- The lower half of a clamp that holds three bars under a drone's lift motor; 60 a year.
- Datum: the motor's axis. The bars lie at +79, -79 and 180 degrees, are 20 mm wide and begin 30 mm from the axis.
- Six M6 screws, two per bar at 45 and 85 mm from the axis, pull this part up against the bars. A sleeve of 12 mm diameter round each screw takes the squeeze.
- A ring with a 198 mm bore surrounds the part.
- Three 8 mm motor leads rise past it 85 mm from the axis, at 19, 25 and 31 degrees. A 4 mm sensor lead rises at 150 degrees on one side or the other.
- Cooling air must reach the motor from below.
- Exposed to rain and vibration.

Only the strips under the bars do any clamping, so the rest can be open. The plate is a spider: three arms 28 mm wide, a hub of 26 mm radius and a 7 mm rim. The arms overlap each bar by 4 mm per side. The windows between them pass air, rain and the leads, whose outer edge at 89 mm clears the rim's inside at 91.8 mm.

The sleeves carry the screw force straight through, so the plate only bridges from sleeve to bar, and 3 mm of 6061-T6 is enough. Its 197.6 mm diameter drops into the ring with 0.2 mm all round, which centres it while the screws go in.

It is a flat part with round holes and needs no bend, so it is laser-cut and tumbled. Window corners have a 7 mm radius, to keep cracks from starting under vibration.

The model, in OpenSCAD:

```openscad
// Clamp plate.

$fn = 192;

ROTORS = 6;
HALF_BAY = 180 / ROTORS;
MOTOR_R = 1450;  // centre to a motor
AXLE_S = 1760;  // cross axle in an arm's tip
BALL_W = 145;  // arm's middle to the ball of a tip fitting
BAR_SCREWS = [45, 85];
PLATE_D = 197.6;
CLAMP_T = 3;
PLATE_ARM = 28;
PLATE_RIM = 7;
CLAMP_HUB = 26;
CLEAR_M6 = 6.6;
EPS = 0.1;

function polar(r, angle) = [r * cos(angle), r * sin(angle)];

// A point by one of the two frame arms beside the motor, from the drone's centre, x out through the motor; s runs along the arm, w across it towards the motor's side.
function on_arm(s, w, side = 1) =
    polar(s, side * HALF_BAY) + polar(w, side * (HALF_BAY - 90));

BALL = on_arm(AXLE_S, BALL_W);
BAR_ANGLE = atan2(BALL.y, BALL.x - MOTOR_R);
BAR_ANGLES = [BAR_ANGLE, -BAR_ANGLE, 180];

module windows(hub) {
    offset(r = 7) offset(delta = -7)
        difference() {
            circle(PLATE_D / 2 - PLATE_RIM);
            circle(hub);
            for (a = BAR_ANGLES)
                rotate(a)
                    translate([0, -PLATE_ARM / 2])
                        square([PLATE_D, PLATE_ARM]);
        }
}

// A disc with a window between each two bars.
module spider(hub) {
    difference() {
        circle(PLATE_D / 2);
        windows(hub);
    }
}

CLAMP_SCREWS = [for (a = BAR_ANGLES) for (r = BAR_SCREWS) polar(r, a)];

module plate() {
    difference() {
        linear_extrude(CLAMP_T) spider(CLAMP_HUB);
        for (p = CLAMP_SCREWS)
            translate([p.x, p.y, -EPS])
                cylinder(h = CLAMP_T + 2 * EPS, r = CLEAR_M6 / 2);
    }
}

plate();
```
